- What it does: forms the outer side of an exoskeleton's ankle fork and joins it to the shin. A lighter cheek forms the inner side.
- Datum: ankle axis; all heights are measured up the shin's middle line.
- Shin plate: M5 bolts at 34 and 57 mm. It narrows from 34 mm at the tab's top to 31 mm at its end, which lies at 25 mm.
- Ankle pivot: an 8 mm shoulder screw on the axis.
- End stop: a hardened 5 mm dowel (m6) at 15.5 mm, which runs in a slot of the heel plate between the fork's sides. It must be held firmly here; in the cheek it slips.
- Load: 15 N m against the stop, shared equally with the cheek.
- Surroundings: close to the floor, with scuffs and splashes.
- Quantity: ten a year.

The dowel decides the material. It must stay put in a thin plate, so I press it into steel: 3 mm stainless 304, with the hole reamed to 4.97 mm. Stainless also needs no coating that scuffs would wear through.

The stop's load is 15 N m / 15.5 mm = 970 N, half of it here. The dowel bears with 485 / (3 × 5) = 32 MPa, which is low.

The plate is laser-cut. Pivot and dowel holes are reamed in one jig, because their spacing keeps the dowel in the middle of the heel plate's curved slot, with only 0.3 mm to spare on each side. The bolts have plain 5.5 mm holes.

At the top the tab is 33 mm wide and covers the shin plate's end. It starts 68 mm above the axis, which leaves 11 mm beyond the upper bolt. Below the lower bolt it tapers to a 10 mm radius round the pivot, so that little stands out beside the boot.

CAD program (CadQuery, mm):

```python
"""Ankle tab. The origin is the knee pivot; x runs down the shin to the ankle axis at (442, 48), and z points forward."""

import math
import cadquery as cq


def polar(radius, angle, about=(0, 0)):
    return about[0] + radius * math.cos(math.radians(angle)), about[1] + radius * math.sin(math.radians(angle))


SHIN, SHIN_MID = 442, 48  # the knee pivot lies 48 behind the shin's middle line
ANKLE = (SHIN, SHIN_MID)
STEEL = 3
CLEAR = {3: 3.4, 4: 4.5, 5: 5.5, 6: 6.6}
PIVOT_D = 8
ANKLE_DOWEL = {"d": 5, "length": 14, "press": 4.97, "slip": 5.1}  # and its holes in the fork's two sides
STOP_R = 15.5
ANKLE_STOP = (SHIN - STOP_R, SHIN_MID)
TAB_TOP, TAB_W, TAB_TIP, TAB_BOLTS = 374, 33, 10, [(385, SHIN_MID), (408, SHIN_MID)]


def outline(plane, discs):
    """A plate's outline, drawn anticlockwise round discs (x, z, radius); a negative radius is a hollow corner."""
    sides = []
    for (x0, z0, r0), (x1, z1, r1) in zip(discs, discs[1:] + discs[:1]):
        out = math.degrees(math.atan2(z1 - z0, x1 - x0) - math.acos((r0 - r1) / math.hypot(x1 - x0, z1 - z0)))
        sides.append((polar(r0, out, (x0, z0)), polar(r1, out, (x1, z1))))
    sketch = plane.moveTo(*sides[0][0])
    for (_, end), following in zip(sides, sides[1:] + sides[:1]):
        sketch = sketch.lineTo(*end).tangentArcPoint(following[0], relative=False)
    return sketch.close()


def corners(x0, x1, z0, z1, radius):
    return [(x0 + radius, z0 + radius, radius), (x1 - radius, z0 + radius, radius), (x1 - radius, z1 - radius, radius), (x0 + radius, z1 - radius, radius)]


def tab_outline():
    top = corners(TAB_TOP, SHIN, SHIN_MID - TAB_W / 2, SHIN_MID + TAB_W / 2, 9)
    waist = [(TAB_BOLTS[1][0] + 6, SHIN_MID + side * (TAB_W / 2 - 30), 30) for side in (-1, 1)]
    return [top[0], waist[0], (*ANKLE, TAB_TIP), waist[1], top[3]]


# A flat plate about y = 0, with its holes
result = (
    outline(cq.Workplane("XZ", origin=(0, STEEL / 2, 0)), tab_outline())
    .pushPoints(TAB_BOLTS)
    .circle(CLEAR[5] / 2)
    .pushPoints([ANKLE])
    .circle(PIVOT_D / 2)
    .pushPoints([ANKLE_STOP])
    .circle(ANKLE_DOWEL["press"] / 2)
    .extrude(STEEL)
)
```
